The toggle that holds a circuit breaker closed has two arms, and this is the shorter one. It joins two parallel steel pins, 7.94 in diameter and 32 mm apart, and turns on both.

At each pin it runs between two leaves that stand 8.4 apart. When the toggle has gone past centre, the side of the arm comes to rest on a stop pin 6 mm in diameter. Measured from the first pin, the stop's centre is 18 mm along the line between the pins and 10 mm to one side of it.

Allow 1.5 kN in compression, with a blow on the stop at every closing. Wear at the pins changes how far the contacts are pressed, so keep it small. Grease, indoor air, 4000 a year.

Wear decides the material: 16MnCr5, case-hardened, with a tough core for the blows. I cut it from 8 mm plate, which leaves 0.2 a side between the leaves. One solid link gives each pin a bearing 8 mm wide, so 1.5 kN presses with only 24 MPa.

The stop fixes one flank: 10 less the pin's radius of 3 puts it 7 mm from the centre line. I make the other flank the same and round both ends to 7. The link is then symmetrical and can't be fitted the wrong way round. The straight flank also gives the stop pin a full line of contact.

The eyes are 8.1, ground after hardening, because hardening moves the holes and their distance sets the toggle. The walls beside each bore are 2.95 thick.

CAD program (build123d, mm):

```python
"""Short link."""

from math import acos, atan2, cos, degrees, dist, radians, sin
from build123d import *

def polar(p, r, a):
    return (p[0] + r * cos(radians(a)), p[1] + r * sin(radians(a)))


def bearing(p, q):
    return degrees(atan2(q[1] - p[1], q[0] - p[0]))


O = (0, 0)
RIGHT = (1, 0, 0)
REAR = (0, 1, 0)
CUT = Mode.SUBTRACT
SHORT_LINK = 32
LINK_HALF = 4
EYE_R = 7
EYE_D = 8.1


def side(x=0, origin=O):
    """A side view at x. The point named origin becomes the piece's own."""
    return Plane((x, -origin[0], -origin[1]), x_dir=REAR, z_dir=RIGHT)


def discs(d, *centres, mode=Mode.ADD):
    with Locations(*centres):
        Circle(d / 2, mode=mode)


def web(p, r, q, s, mode=Mode.ADD):
    """Two eyes and the web between their tangents."""
    a, b = bearing(p, q), degrees(acos((r - s) / dist(p, q)))
    p1, p2, q1, q2 = polar(p, r, a + b), polar(p, r, a - b), polar(q, s, a + b), polar(q, s, a - b)
    add(Face(Wire([Edge.make_three_point_arc(p1, polar(p, r, a + 180), p2), Edge.make_line(p2, q2), Edge.make_three_point_arc(q2, polar(q, s, a), q1), Edge.make_line(q1, p1)])), mode=mode)


length = SHORT_LINK
r = EYE_R
t = 2 * LINK_HALF

with BuildPart() as p:
    with BuildSketch(side()):
        web(O, r, (length, 0), r)
        discs(EYE_D, O, (length, 0), mode=CUT)
    extrude(amount=t / 2, both=True)

result = p.part
```
